Please design the part that closes the right front corner of the grinder's column. Behind it the wheelhead's saddle slides up and down by 400 mm, and coolant and fingers must stay out.

Measure sideways from the column's middle, rearward from its front plane, and heights from the floor.

- Column: side wall at 270, beginning 150 back.
- Saddle: reaches out to 264; its front is 22 back; it sweeps heights from 940 to 1884.
- Apron, moving with the saddle: edge at 215, face 8 back.
- Fixed upper cover, 1.5 thick: face 3 back, edge at 264, from 1842 to 2040 high. Behind it the column has a boss from 227 to 266, above 1980.
- Slide below: top at 800. Hood above: begins at 2040, side at 272.
- A fixed shield stands at 274, up to 1400 high.

Quantity: 60 a year.

One fold does the work: a side leg fixed to the column, and a front leg that laps over the covers. It is 2 mm DC01, laser-cut, folded and painted, which suits 60 a year.

The side leg lies on the column's wall at 270 and laps it by 40. In front of the wall it passes the saddle with 6 to spare. The front leg is 64 wide and ends at 208, so it covers the apron's edge by 7 and stays 5 in front of it. The trim runs from 802, just above the slide, up to the hood at 2040.

Three M6 screws, 430 apart, hold the side leg. The front leg is held only at the top, because the saddle moves behind most of it. There one M6 screw goes through trim and upper cover into the column's boss and holds both. Below it the fold keeps the front leg straight.

The part in CadQuery (millimetres):

```python
"""Right trim."""

import cadquery as cq

CLEARANCE = {4: 4.5, 5: 5.5, 6: 6.6, 8: 9, 10: 11, 12: 13.5, 16: 17.5, 20: 22, 24: 26}

SLIDE_TOP = 800
COLUMN_X = 270
COLUMN_TOP = 2040
COLUMN_FACE = 150
SHEET = 2
WINDOW_X = 208

front = 1
outside = COLUMN_X + SHEET
back = COLUMN_FACE + 40

# each bend has an inside radius of one thickness
bend_x = COLUMN_X - SHEET
bend_y = front + 2 * SHEET

trim = (
    cq.Workplane("XY", origin=(0, 0, SLIDE_TOP + 2))
    .moveTo(WINDOW_X, front)
    .lineTo(bend_x, front)
    .tangentArcPoint((outside, bend_y), relative=False)
    .lineTo(outside, back)
    .lineTo(COLUMN_X, back)
    .lineTo(COLUMN_X, bend_y)
    .tangentArcPoint((bend_x, front + SHEET), relative=False)
    .lineTo(WINDOW_X, front + SHEET)
    .close()
    .extrude(COLUMN_TOP - SLIDE_TOP - 2)
)

side_cover_holes = (
    cq.Workplane("YZ", origin=(outside, 0, 0))
    .pushPoints([(170, z) for z in (900, 1330, 1760)])
    .circle(CLEARANCE[6] / 2)
    .extrude(-SHEET)
)

trim_top_hole = (
    cq.Workplane("XZ", origin=(0, front, 0))
    .center(248, 1996)
    .circle(CLEARANCE[6] / 2)
    .extrude(-SHEET)
)

result = trim.cut(side_cover_holes).cut(trim_top_hole)
```
